Four feet carry a drone's 100 L polyethylene tank on its load cells; that makes 80,000 a year. Each fits into a corner under an overhang of the tank, whose wall mustn't be pierced.

Measure from the axis of the crossbar below, y toward the tank and z up. The tank's wall stands at y 47. The overhang starts there at z 21 and rises 22.5° back over the bar; the corner between them has an 8 mm radius. The load cell's top is at z −3, 36 mm wide, and ends at y 45.5; an M6 screw comes up through it at y 39.5. Along the bar the overhang is plain for 45 mm to each side of the screw; beyond that its edges may be rounded off, with a radius of 14 mm. The worst load is 720 N downward at 2 g, for years, in sun and crop chemicals.

Only polyethylene welds to polyethylene, so the seat is injection-moulded HDPE, welded to the tank's wall and overhang at once.

HDPE creeps, so the load is spread. The seat is 90 mm long and reaches 25 mm out under the overhang; 720 N over 2,250 mm² is 0.32 MPa. It is no longer because the overhang is plain for only 90 mm: at 120 mm, up to 15 mm of an end would have nothing to weld to. The foot is worse off: it stands on the load cell with only some 230 mm², at 3.1 MPa. That is half of the 6 MPa or so that HDPE bears for years at 20 °C, and at 1 g it is 1.6 MPa. Two plates about 4 mm thick follow the tank's faces and its corner radius, and six gusset ribs tie them together.

A 15 mm boss at y 39.5 stands on the load cell. It takes a threaded M6 insert, 12 mm long, since a thread in HDPE itself would slacken. The insert's hole is drilled to size after moulding. It is 8 mm, which leaves 3 mm of boss round it; in a hole of 7 mm an M6 insert would have only 0.5 mm of wall. The core's half of the mould forms ribs, boss and the face toward the tank's wall, while the other half forms the face under the overhang. Both weld faces stay free of the gate.

CAD program (FreeCAD, mm):

```python
"""Tank seat."""

import math
import FreeCAD as App
import Part
from FreeCAD import Vector


def tan(degrees):
    return math.tan(math.radians(degrees))


CELL_SCREW = 39.5
CELL_TOP = -3
TANK_GAP = 47
LEDGE_HIGH, LEDGE_SLOPE = 21, 22.5  # both of the tank's overhangs, from the crossbar's axis
SEAT_HALF, SEAT_REACH, SEAT_WALL, SEAT_RIBS, SEAT_INSERT = 45, 25, 4, (14, 28, 42), (8, 12)  # as long as the overhang is plain
TANK_VALLEY = 8


def block(x0, x1, y0, y1, top, bottom, draft):
    """A block with its full size at the top, narrowing by draft towards the bottom."""
    inset = (top - bottom) * tan(draft)
    # makeWedge tapers along y, so it is drawn lying down and then stood up
    wedge = Part.makeWedge(x0 + inset, bottom, -y1 + inset, -y1, x0,
                           x1 - inset, top, -y0 - inset, -y0, x1)
    return wedge.rotated(Vector(0, 0, 0), Vector(1, 0, 0), 90)


def prism(points, start, end):
    """Extrudes the corners (y, z) along x from start to end."""
    corners = [Vector(start, y, z) for y, z in points]
    face = Part.Face(Part.makePolygon(corners + corners[:1]))
    return face.extrude(Vector(end - start, 0, 0))


def drill(shape, at, d, depth):
    """A hole drilled upwards, with the drill's point."""
    r = d / 2
    tool = Part.makeCylinder(r, depth + 0.5, at - Vector(0, 0, 0.5))
    point = Part.makeCone(r, 0, r / tan(59), at + Vector(0, 0, depth))
    return shape.cut(tool.fuse(point))


def under_ledge(inset):
    """The corner between the tank's wall and its overhang, seen along the crossbar."""
    y, z = TANK_GAP - inset, LEDGE_HIGH - inset * tan(45 - LEDGE_SLOPE / 2)
    body = prism([(0, -20), (y, -20), (y, z), (0, z + y * tan(LEDGE_SLOPE))], -2 * SEAT_HALF, 2 * SEAT_HALF)
    valley = [e for e in body.Edges if e.CenterOfMass.distanceToPoint(Vector(0, y, z)) < 0.001]
    return body.makeFillet(TANK_VALLEY - inset, valley)


def tank_seat_moulding():
    """Welded into the corner under an overhang."""
    top, near = LEDGE_HIGH + SEAT_REACH * tan(LEDGE_SLOPE) + 1, TANK_GAP - SEAT_REACH
    ribs = [block(s * x - 1.7, s * x + 1.7, near, TANK_GAP, top, CELL_TOP, 0.55) for x in SEAT_RIBS for s in (1, -1)]
    wall = block(-SEAT_HALF, SEAT_HALF, TANK_GAP - SEAT_WALL - 0.45, TANK_GAP + 0.15, top, CELL_TOP, 0.55)
    high = top - CELL_TOP
    boss = Part.makeCone(7.5 - high * tan(0.55), 7.5, high, Vector(0, CELL_SCREW, CELL_TOP))
    seat = wall.multiFuse([*ribs, boss]).removeSplitter()

    seat = seat.cut(prism([(0, CELL_TOP), (near + 9, CELL_TOP), (near + 1, top - 6), (0, top - 6)], -SEAT_HALF, SEAT_HALF))
    lining = block(-SEAT_HALF, SEAT_HALF, near, TANK_GAP - 1, top, CELL_TOP, 0.55).cut(under_ledge(SEAT_WALL))
    seat = seat.fuse(lining).removeSplitter()
    seat = seat.common(under_ledge(0))

    r, deep = (SEAT_INSERT[0] - 0.3) / 2, LEDGE_HIGH - 1.5 - CELL_TOP
    return seat.cut(Part.makeCone(r, r - deep * tan(0.55), deep, Vector(0, CELL_SCREW, CELL_TOP)))


seat = drill(tank_seat_moulding(), Vector(0, CELL_SCREW, CELL_TOP), *SEAT_INSERT)

result = seat.removeSplitter()
Part.show(result)
```
